- Needed: a grip for the fixed handle of a hand riveter, where the fingers pull. 100,000 a year.
- Datum: x along the tool from the nose's axis, y up toward the other handle, z = 0 on the middle plane.
- Handle inside: x = 140 to 236, top at y = -20. It tapers from 17.7 × 11.6 mm to 16 × 6 mm (width × height). Underneath, at x = 180, is a barb 0.8 mm high and 4 mm wide, square toward the head.
- A flat wrench is stowed on top: its tab, 9.6 × 1.5 mm, runs from x = 186.5 to 211 at y = -15.5. It must stay put, yet pull out by hand.
- A wire latch, 1.8 mm thick, hinges at (231.5, -6). Its ends point inward from legs 10.2 mm apart, and it pulls with about 5 N.
- Shut, the other handle comes down to y = 2 at x = 186 and y = 12.5 at x = 231.
- Hand force up to 560 N, with greasy gloves that must not slip toward the head.

Gloves, a pinched wrench and a snap-on fit all ask for something soft, so this is one injection moulding in TPE. A single slide forms the room for the handle and the wrench slot.

The socket is 0.25 mm tight on each side, and a seat for the barb keeps the grip from creeping off. The grip is 21 mm wide, which leaves walls of about 1.8 to 2.7 mm beside the handle.

Three ridges, 20.5 mm apart, lie between the fingers, and a horn about 14 mm deep stops the hand from sliding forward. A solid horn would sink as it cools, so a 4.5 mm dent cores its root, with a 30° ramp that lets the warm grip stretch off the slide.

The wrench slot tapers to 0.2 mm under the tab's size, so it pinches only near the end. The latch turns in a 2.1 mm hole through an eye 7 mm wide, which fits between its legs.

The part in CadQuery (millimetres):

```python
"""Fixed grip."""

from math import cos, radians, sin, tan
import cadquery as cq

HEAD_END = 65
BODY_EDGE = 1.5
HANDLE_HALF = 9.5
HANDLE_INNER = -20
TAIL_ROOT = (128, -32.3)
HANDLE_END, TAIL_HALF, TAIL_OUTER = 236, 8, -26  # the handle's tail inside its grip
GRIP_DRAFT = 6
GRIP_EDGE = 3.5
GRIP_END = 240
FIXED_GRIP_HALF = 10.5
MOUTH_EDGE, END_EDGE, SEAM = 0.9, 1.5, (0.15, 0.4)  # the seam: height and width of the bead along the parting
GRIP_SQUEEZE = 0.25
PINCH = 0.2
CORE_DRAFT = 0.55
CORE_FRONT = 110
BARB = 0.8
BARB_LENGTH = 5
BARB_HALF = 2
HANDLE_BARB_X = 180
FIXED_MOUTH = cq.Plane(origin=(131, -34, 0), xDir=(0, 0, 1), normal=(cos(radians(30)), -sin(radians(30)), 0))
SCALLOP_AT, SCALLOP_STEP, SCALLOP_FALL, SCALLOP_R = cq.Vector(183, -33.2), cq.Vector(20.5, 0.7), cq.Vector(8.5, 3.5), 6
SCALLOPS = [(p.x, p.y, SCALLOP_R) for k in range(3) for p in (SCALLOP_AT + SCALLOP_STEP * k, SCALLOP_AT + SCALLOP_STEP * k + SCALLOP_FALL)]
SHEATH_X, SHEATH_TOP = 186.5, -10.4
FIXED_GRIP_OUTLINE = [(120, -35.2, 0), (150, -33.5, 40), (171, -31.7, 12), *SCALLOPS, (GRIP_END, -28.5, 0), (GRIP_END, -13.3, 0),
                      (208, SHEATH_TOP, 40), (SHEATH_X, SHEATH_TOP, 4.8), (SHEATH_X, -17.5, 0.5), (120, -18.2, 0)]
FIXED_HORN = [(147.5, -27, 2.4), (154, -47, 2.6), (159, -46.3, 2.6), (169, -27, 2.4)]
FIXED_HORN_SIDE = cq.Plane(origin=(157, -47, 4.5), xDir=(1, 0, 0), normal=(0, -0.28, 1))
HORN_EDGE, HORN_BLEND = 1.5, 4
HOLLOW_DEPTH = 4.5
HOLLOW_HALF = 4.5
HOLLOW_RAMP = 30
FIXED_HOLLOW_X = 157.5
LATCH_AT = (231.5, -6)
EYE_HALF = 3.5
EYE_R = 4
EYE_HOLE = 2.1
WRENCH_AT = (151, -15.5)
WRENCH_SHEET = 1.5
TAB_HALF = 4.8
WRENCH_LENGTH = 60


def outline(corners, plane="XY", origin=(0, 0, 0)):
    """The closed wire through corners (x, y, radius)."""
    sketch = cq.Workplane(plane, origin=origin)
    for k, (x, y, r) in enumerate(corners):
        corner = cq.Vector(x, y)
        back = (cq.Vector(*corners[k - 1][:2]) - corner).normalized()
        ahead = (cq.Vector(*corners[(k + 1) % len(corners)][:2]) - corner).normalized()
        half_angle = back.getAngle(ahead) / 2
        start = corner + back * (r / tan(half_angle))
        sketch = sketch.lineTo(start.x, start.y) if k else sketch.moveTo(start.x, start.y)
        if r:
            middle = corner + (back + ahead).normalized() * (r / sin(half_angle) - r)
            end = corner + ahead * (r / tan(half_angle))
            sketch = sketch.threePointArc((middle.x, middle.y), (end.x, end.y))
    return sketch.close()


def mirrored(corners):
    """The corners of one side, and those of the other."""
    return corners + [(x, -y, r) for x, y, r in reversed(corners)]


def between(a, b, x):
    """The height at x of the line through a and b."""
    return a[1] + (x - a[0]) * (b[1] - a[1]) / (b[0] - a[0])


def barb(x, y):
    """Corners of a saw tooth under the edge at (x, y): square toward the head, a ramp toward the tail."""
    return [(x, y + 2, 0), (x, y - BARB, 0), (x + BARB_LENGTH, y + 2 * BARB, 0)]


def make_sleeve(corners, half, horn, horn_side, mouth):
    """The half of a solid grip on the +z side of the middle plane, with its guard horn, which thins toward the tip."""
    guard = (
        outline(horn).extrude(half + 1, taper=GRIP_DRAFT)
        .cut(cq.Workplane(horn_side).rect(100, 100).extrude(20))
        .faces(">Z").edges().fillet(HORN_EDGE)
    )
    handle = (
        outline(corners).extrude(half, taper=GRIP_DRAFT)
        .faces(">Z").edges("not(<X or >X)").fillet(GRIP_EDGE)
        .faces(">X").edges("not <Z").fillet(END_EDGE)
    )

    def at_root(edge):
        """Whether the edge runs where the horn meets the grip."""
        point = cq.Vertex.makeVertex(*edge.positionAt(0.5).toTuple())
        return edge.Center().z > 0.1 and all(part.val().distance(point) < 1e-3 for part in (handle, guard))

    before_mouth = cq.Workplane(mouth).rect(100, 100).extrude(-50)
    sleeve = handle.union(guard)
    sleeve = sleeve.newObject([e for e in sleeve.edges().vals() if at_root(e)]).fillet(HORN_BLEND)
    sleeve = sleeve.cut(before_mouth).faces("<X").edges("not <Z").fillet(MOUTH_EDGE)

    # the seam
    rim = []
    for edge in sorted(sleeve.faces("<Z").edges().vals(), key=lambda e: -e.Center().x):
        a, b = (v.Center() for v in sorted(edge.Vertices(), key=lambda v: v.Y))
        if edge.geomType() == "LINE":
            rim.append(cq.Edge.makeLine(a, b))
        else:
            rim.append(cq.Edge.makeThreePointArc(a, edge.positionAt(0.5), b))
    bead = cq.Wire.assembleEdges(rim).offset2D(SEAM[0], "intersection")
    seam = cq.Workplane("XY").newObject(bead).toPending().extrude(SEAM[1] / 2)
    return sleeve.union(seam).cut(before_mouth)


def make_hollow():
    """The dent that cores out a horn: x toward the tail, y into the horn."""
    rise, ramp = HOLLOW_DEPTH + 2, tan(radians(HOLLOW_RAMP))
    corners = [(-1 - rise / ramp, -2, 0), (-1, HOLLOW_DEPTH, 3), (2, HOLLOW_DEPTH, 2.5), (2 + rise * ramp, -2, 0)]
    return (
        outline(corners, origin=(0, 0, -HOLLOW_HALF)).extrude(2 * HOLLOW_HALF)
        .faces("|Z").edges("not <Y").fillet(2)
    )


def make_handle_socket():
    """The room for the fixed handle in its grip."""
    sections = []
    for x in (CORE_FRONT, HANDLE_END):
        outer = between(TAIL_ROOT, (HANDLE_END, TAIL_OUTER), x)
        half = between((HEAD_END, HANDLE_HALF), (HANDLE_END, TAIL_HALF), x) - GRIP_SQUEEZE
        corners = mirrored([(outer + GRIP_SQUEEZE, half, BODY_EDGE), (HANDLE_INNER - GRIP_SQUEEZE, half, BODY_EDGE)])
        sections.append(outline(corners, "YZ", (x, 0, 0)).val())
    socket = cq.Workplane(obj=cq.Solid.makeLoft(sections))
    barb_seat = outline(
        barb(HANDLE_BARB_X, between(TAIL_ROOT, (HANDLE_END, TAIL_OUTER), HANDLE_BARB_X)), origin=(0, 0, -BARB_HALF)
    ).extrude(2 * BARB_HALF)  # the barb's seat
    hollow = (
        make_hollow()
        .rotate((0, 0, 0), (1, 0, 0), 180)
        .translate((FIXED_HOLLOW_X, between(TAIL_ROOT, (HANDLE_END, TAIL_OUTER), FIXED_HOLLOW_X), 0))
    )
    return socket.union(barb_seat).union(hollow)


def make_wrench_slot():
    """The tapering slot that pinches the wrench's tab."""
    end = WRENCH_AT[0] + WRENCH_LENGTH + 1
    length = end - (SHEATH_X - 1)
    width, height = WRENCH_SHEET - PINCH, 2 * TAB_HALF - PINCH
    growth = 2 * length * tan(radians(CORE_DRAFT))
    return (
        cq.Workplane("YZ", origin=(end, WRENCH_AT[1], 0))
        .rect(width, height)
        .workplane(offset=-length)
        .rect(width + growth, height + growth)
        .loft(ruled=True)
    )


# eye for the latch
eye = outline(
    [(-2 * EYE_R, -9, 0), (1.5 * EYE_R, -9, 0), (EYE_R, EYE_R, EYE_R - 0.5), (-EYE_R - 1, EYE_R, EYE_R - 0.5)],
    origin=(*LATCH_AT, 0),
).extrude(EYE_HALF, taper=GRIP_DRAFT)
eye_hole = cq.Workplane("XY", origin=(*LATCH_AT, -EYE_HALF - 1)).circle(EYE_HOLE / 2).extrude(2 * EYE_HALF + 2)

grip = (
    make_sleeve(FIXED_GRIP_OUTLINE, FIXED_GRIP_HALF, FIXED_HORN, FIXED_HORN_SIDE, FIXED_MOUTH)
    .union(eye)
    .mirror("XY", union=True)
    .cut(eye_hole)
    .cut(make_handle_socket())
    .cut(make_wrench_slot())
)

result = grip
```
